A ball bearing, 23 mm outside and 4 mm wide, stands 2.5 mm out of a housing's flat top, and this part must hold its outer ring down. That outer ring is 21.4 mm inside. Four M2 threads in the housing lie 14.3 mm from the axis, at 45° to its sides; the housing is 34.5 mm wide. Above turns a table 33 mm across, with its underside 4.5 mm over the housing and a 20.8 mm hub that reaches down to 3 mm over it. The table can pull upward with 50 N. Its rim carries an angle scale that needs fixed marks at the quarter turns. Each unit takes one, so 5,000 a year.

The part must press on the bearing and on nothing else. Its seat is 2.25 mm deep over a bearing that stands out 2.5 mm, so a gap of 0.25 mm stays above the housing and the screws always clamp the outer ring. Each screw carries 50 / 4 = 12.5 N of the table's pull.

The seat is 23.02 mm wide and centres the part on the bearing. The lip above it opens at 21.6 mm, so it touches only the outer ring and clears the turning hub by 0.4 mm.

At 3.75 mm high, its top stays 0.5 mm under the table. The counterbores are 2.2 mm deep, which sinks the 2 mm screw heads.

The outside is 34 mm, just beyond the table's rim, so the four index grooves, 0.3 mm deep, can be read against the scale. It is a plain round part, turned from 6061-T6 and anodised.

The model, in CadQuery:

```python
"""Fixed ring. Stands on z = 0. It centres on the upper bearing and holds its outer ring down."""

import cadquery as cq

EDGE = 0.3  # broken edges and lead-ins
BODY_H = 20.5
UPPER_OD = 23
UPPER_B = 4
UPPER_Z = 19
SHOULDER_BORE_D = 21.6
RING_D, RING_TOP = 34, BODY_H + 4
RING_PLAY, RING_GAP = 0.02, 0.25  # it rests on the bearing alone, 0.04 to 0.34 clear of the body
RING_Z = BODY_H + RING_GAP
RING_H = RING_TOP - RING_Z
RING_SEAT_DEPTH = UPPER_Z + UPPER_B - RING_Z
INDEX_MARKS, INDEX_D, INDEX_DEPTH = 4, 1, 0.3
RING_SCREWS, RING_SCREW_R, RING_SCREW_ANGLE = 4, 14.3, 45
RING_SCREW_HOLE = 2.4
RING_SINK_D = 4.2
RING_SINK_DEPTH = 2.2


r, seat, lip, depth = RING_D / 2, (UPPER_OD + RING_PLAY) / 2, SHOULDER_BORE_D / 2, RING_SEAT_DEPTH
ring = (
    cq.Workplane("XZ")
    .polyline([(seat + EDGE, 0), (r - EDGE, 0), (r, EDGE), (r, RING_H - EDGE), (r - EDGE, RING_H), (lip + EDGE, RING_H),
               (lip, RING_H - EDGE), (lip, depth), (seat, depth), (seat, EDGE)])
    .close()
    .revolve(360, (0, 0, 0), (0, 1, 0))
    .faces(">Z").workplane(origin=(0, 0, RING_H))
    .polarArray(RING_SCREW_R, RING_SCREW_ANGLE, 360, RING_SCREWS)
    .cboreHole(RING_SCREW_HOLE, RING_SINK_D, RING_SINK_DEPTH)
)
index_marks = (
    cq.Workplane("XY")
    .polarArray(r - INDEX_DEPTH + INDEX_D / 2, 0, 360, INDEX_MARKS)
    .circle(INDEX_D / 2)
    .extrude(RING_H)
)

result = ring.cut(index_marks)
```
